This part closes the top of a hydraulic vane motor and hangs it, with a plate grab and its load (38 kN in all), from an excavator's link: 30 mm pin, 73 mm between the lugs, pin centre 86 mm above the joint face, 36 mm free below that centre. Measured from the same face and the motor's axis, it meets a 152 mm ring with twelve M10 screws evenly spaced on a 72 mm radius, one of them on the hose side, and two 8 mm dowels on 70 mm, at 105° and 285° anticlockwise from that side as seen from above, and houses a shaft of 70 mm up to 34 mm and of 60 mm up to 44 mm, the latter in a 60 × 65 × 10 bush. Four G1/4 hoses arrive from outside: two bring 350 bar to shaft grooves at 10.2 and 23.8 mm, two bring 210 bar to the ring's face at radii of 56 and 58 mm, 45° to either side of the hose side (56 mm clockwise, 58 mm anticlockwise); a sheet guard needs a seat over the first two, with two M6 screws 20 mm apart, the point midway between them 61 mm out from the axis on the hose side, and 60 tops are needed a year, for outdoor work.

Lugs, oil ways and a bearing seat have to meet in one piece. Milling that from solid would waste most of the block, so I sand cast it in ductile iron with 2° of draft and machine only the working faces.

Each lug is at least 18 mm thick and keeps about 13 mm of metal beside the pin hole. Half the load gives 19,000 / (2 × 13 × 18) = 41 MPa there. The space between the lugs is milled to 73 mm, down to the 36 mm that the link's eye needs.

The deck is 27 mm deep and holds 18.5 mm of M10 thread. A 90 mm dome rises from it round the shaft's top and the bush. The 350 bar ports sit 15° to either side of the guard's middle, and slanted drillings lead from them to the two grooves. The 210 bar ports sit at 45°, straight above their feeds, and are tapped deeper to take a throttle behind the fitting. A 3 mm weep hole with a tapped mouth for a vent plug keeps pressure from building up over the shaft.

The model, in CadQuery:

```python
"""Rotator top: Z up the motor's axis from 50 mm below the joint face, X toward the hose side."""

from math import asin, atan2, cos, hypot, radians, sin, tan
import cadquery as cq


class Thread:
    def __init__(self, d, pitch, core):
        self.d, self.pitch, self.core = d, pitch, core


class Drilling:
    def __init__(self, at, along, d, depth, thread=None, tapped=0):
        self.at, self.along, self.d, self.depth = at, along, d, depth
        self.thread, self.tapped = thread, tapped


LEAD = 1
M6 = Thread(6, 1, 5)
M10 = Thread(10, 1.5, 8.5)
G14 = Thread(13.16, 1.337, 11.8)
UP, DOWN = (0, 0, 1), (0, 0, -1)
SIDES = (-1, 1)
DOWEL_D = 8


def polar(r, angle, *z):
    return (r * cos(radians(angle)), r * sin(radians(angle)), *z)


def tapped(at, along, thread, depth, drilled=None):
    return Drilling(at, along, thread.core, drilled or depth + 2 * thread.pitch, thread, depth)


BODY_D = 164
RING_H = 50
TOP_H = 27
RIM_D, RIM_H = 167, 7
BOLT_R = 72
BOLT_ANGLES = range(0, 360, 30)
RING_DOWEL_R, RING_DOWEL_DEPTH = 70, 10
FACE_GROOVE = (124, 129.4, 1.5)  # for an O-ring 124x2
TOP_BUSH = (60, 65, 10)
JOURNAL_D = 70
JOURNAL_TOP = 84
OPEN_GROOVE_Z = 60.2
CLOSE_GROOVE_Z = 73.8
SWIVEL_FEED_D = 7
LUG_GAP, LUG_T, LUG_R, LUG_FOOT, LUG_TOP, HANGER_D, HANGER_Z = 73, 18, 27, 46, 168, 30, 136  # the 73 x 30 standard hanger
LINK_ROOM = 36  # under the pin's centre, for the eye of the carrier's link
DOME_D, DOME_TOP, LUG_BOSS, HOOD_PAD, HOOD_SEAT = 90, HANGER_Z - LINK_ROOM - 0.5, (40, 75, 98), (72, 50), 88
DRAFT, CAST_R, BLEND_R = 2, 3, 2.5
TOP_BUSH_AT = JOURNAL_TOP + 0.5
TOP_BORE = TOP_BUSH_AT + TOP_BUSH[2]
PORT_Z, PORT_FACE, SPOT_D, GRIP_PORT_ANGLE, TURN_PORT_ANGLE = 65, 79, 20, 15, 45
PORT_ANGLES = (-TURN_PORT_ANGLE, -GRIP_PORT_ANGLE, GRIP_PORT_ANGLE, TURN_PORT_ANGLE)
GALLERY = (58, 4, 25, 205)
OIL_HOLE_D = 5
HOOD_SCREW = (61, 10)
HOOD_START = 52


def turned(*steps):
    """Revolves the half section through (diameter, z) about Z."""
    return cq.Workplane("XZ").polyline([(d / 2, z) for d, z in steps]).close().revolve(360, (0, 0), (0, 1))


def blended(body, part, radius, above=0, outside=0):
    """Adds the part to the body and fillets the edges where they meet, if higher than above and at least outside from the XZ plane."""
    old = cq.Compound.makeCompound(body.edges().vals() + part.edges().vals())

    def is_new(edge):
        mid = edge.positionAt(0.5)
        return mid.z > above and abs(mid.y) >= outside and cq.Vertex.makeVertex(*mid.toTuple()).distance(old) > 1e-3

    return body.union(part).edges().filter(is_new).fillet(radius)


def drill(body, *holes):
    def cutter(hole, d, depth):
        along = cq.Vector(hole.along)
        return cq.Solid.makeCylinder(d / 2, depth + 3, cq.Vector(hole.at) - along * 3, along)

    shape = body.val().cut(*[cutter(h, h.d, h.depth) for h in holes])
    if threaded := [h for h in holes if h.thread]:
        shape = shape.cut(*[cutter(h, h.thread.d, h.tapped) for h in threaded])
    return cq.Workplane(obj=shape.clean())


RING_DOWELS = [polar(s * RING_DOWEL_R, 105) for s in SIDES]
TURN_FEEDS = [polar(GALLERY[0] - 2, -TURN_PORT_ANGLE), polar(GALLERY[0], TURN_PORT_ANGLE)]  # over the two oil feeds in the ring's face


def top_casting(stock=0):
    """The top as cast, with at least 2 mm to mill off inside the lugs and on the guard's seat; stock is the joint face's allowance, left at 0 here."""
    lug_in, lug_out, lug_centre = LUG_GAP / 2 - 2, LUG_GAP / 2 + LUG_T, LUG_TOP - LUG_R
    low, lean = RING_H - stock, tan(radians(DRAFT))
    flare, deck, root = lean * (LUG_TOP - RING_H), RING_H + TOP_H, RING_H + TOP_H - 5

    # the lugs' sides run from the foot at a tangent to the round top
    foot = RING_H + 10
    rise = lug_centre - foot
    heading = atan2(rise, -LUG_FOOT) - asin(LUG_R / hypot(LUG_FOOT, rise))
    x, z = LUG_R * sin(heading), lug_centre - LUG_R * cos(heading)
    cheeks = (
        cq.Workplane("YZ")
        .polyline([(lug_in - flare, RING_H), (lug_out + flare, RING_H), (lug_out, LUG_TOP + 1), (lug_in, LUG_TOP + 1)])
        .close()
        .extrude(BODY_D, both=True)
        .mirror("XZ", union=True)
    )
    top = (
        cq.Workplane("XZ")
        .moveTo(LUG_FOOT, foot)
        .lineTo(x, z)
        .threePointArc((0, LUG_TOP), (-x, z))
        .lineTo(-LUG_FOOT, foot)
        .close()
        .extrude(BODY_D, both=True)
        .intersect(cheeks)
    )
    top = top.faces("<Y or >Y").edges().filter(lambda e: e.Center().z > RING_H + 20).fillet(CAST_R)

    boss = (
        cq.Workplane("XY", origin=(0, 0, root))
        .placeSketch(cq.Sketch().rect(LUG_BOSS[0], 2 * LUG_BOSS[1]).vertices().fillet(10))
        .extrude(LUG_BOSS[2] - root, taper=5 * DRAFT)
        .faces(">Z")
        .edges()
        .fillet(CAST_R)
    )
    top = blended(top, boss, CAST_R, above=root + 1, outside=lug_out)

    dome = turned((0, root), (DOME_D, root), (DOME_D - 2 * lean * (DOME_TOP - root), DOME_TOP), (0, DOME_TOP))
    top = blended(top, dome.faces(">Z").edges().fillet(CAST_R), BLEND_R, above=root + 1)

    pad = (
        cq.Workplane("XY", origin=(HOOD_PAD[0] / 2, 0, root))
        .placeSketch(cq.Sketch().rect(*HOOD_PAD).vertices().fillet(8))
        .extrude(HOOD_SEAT + 2 - root, taper=2 * DRAFT)
    )
    top = blended(top, pad, CAST_R, above=root + 1)

    cover = turned((0, low), (RIM_D + 2 * lean * stock, low), (RIM_D - 2 * lean * RIM_H, RING_H + RIM_H), (BODY_D - 2 * lean * (RIM_H + 2), RING_H + RIM_H + 2),
                   (BODY_D - 2 * lean * TOP_H, deck), (0, deck))
    return blended(top, cover.faces(">Z").edges().fillet(CAST_R), BLEND_R - 0.5)


TOP_BOLT_HOLES = [tapped(polar(BOLT_R, a, RING_H), UP, M10, 18.5, 21.5) for a in BOLT_ANGLES]
TOP_DOWEL_HOLES = [Drilling((*p, RING_H), UP, DOWEL_D, RING_DOWEL_DEPTH) for p in RING_DOWELS]
TOP_OIL_HOLES = [Drilling((*p, RING_H), UP, OIL_HOLE_D, PORT_Z - RING_H) for p in TURN_FEEDS]
HOOD_SCREW_HOLES = [tapped((HOOD_SCREW[0], s * HOOD_SCREW[1], HOOD_SEAT), DOWN, M6, 9) for s in SIDES]
TOP_SPOTS = [Drilling(polar(PORT_FACE + 3, a, PORT_Z), polar(-1, a, 0), SPOT_D, 3) for a in PORT_ANGLES]
TOP_PORTS = [tapped(polar(PORT_FACE, a, PORT_Z), polar(-1, a, 0), G14, *((20, 24) if abs(a) == TURN_PORT_ANGLE else (12, 15))) for a in PORT_ANGLES]
WEEP_HOLE = Drilling((-DOME_D / 2, 0, JOURNAL_TOP - 0.5), (1, 0, 0), 3, (DOME_D - JOURNAL_D) / 2 + 0.5)  # no pressure builds up over the shaft
BREATHER_HOLE = tapped(WEEP_HOLE.at, WEEP_HOLE.along, M6, 7.5, 9)  # its sintered plug keeps grit out


def swivel_feed(angle, start, groove):
    """From a gripping port to its ring groove."""
    mouth, end = cq.Vector(polar(PORT_FACE, angle, start)), cq.Vector(polar(JOURNAL_D / 2, angle, groove))
    return Drilling(mouth.toTuple(), (end - mouth).normalized().toTuple(), SWIVEL_FEED_D, (end - mouth).Length + 2)


SWIVEL_FEEDS = [swivel_feed(-GRIP_PORT_ANGLE, PORT_Z + 1, OPEN_GROOVE_Z), swivel_feed(GRIP_PORT_ANGLE, PORT_Z - 2, CLOSE_GROOVE_Z)]

between_lugs = cq.Workplane("XY", origin=(0, 0, DOME_TOP + 0.5)).box(BODY_D, LUG_GAP, LUG_TOP, centered=(True, True, False))
guard_seat = cq.Workplane("XY", origin=(HOOD_START - 1, 0, HOOD_SEAT)).box(BODY_D, BODY_D / 2, BODY_D, centered=(False, True, False))
bore = turned((0, RING_H), (JOURNAL_D + 2 * LEAD, RING_H), (JOURNAL_D, RING_H + LEAD), (JOURNAL_D, TOP_BUSH_AT),
              (TOP_BUSH[1] + LEAD, TOP_BUSH_AT), (TOP_BUSH[1], TOP_BUSH_AT + LEAD / 2), (TOP_BUSH[1], TOP_BORE), (0, TOP_BORE))
face_groove = cq.Workplane("XY", origin=(0, 0, RING_H)).circle(FACE_GROOVE[1] / 2).circle(FACE_GROOVE[0] / 2).extrude(FACE_GROOVE[2])

top = top_casting().cut(between_lugs).cut(guard_seat).cut(bore).cut(face_groove)
top = drill(top, *TOP_SPOTS)
top = drill(top, *TOP_BOLT_HOLES, *TOP_DOWEL_HOLES, *TOP_OIL_HOLES, *HOOD_SCREW_HOLES, *TOP_PORTS)
top = drill(top, WEEP_HOLE, BREATHER_HOLE, *SWIVEL_FEEDS, Drilling((0, -BODY_D / 2, HANGER_Z), (0, 1, 0), HANGER_D, BODY_D))

result = top
```
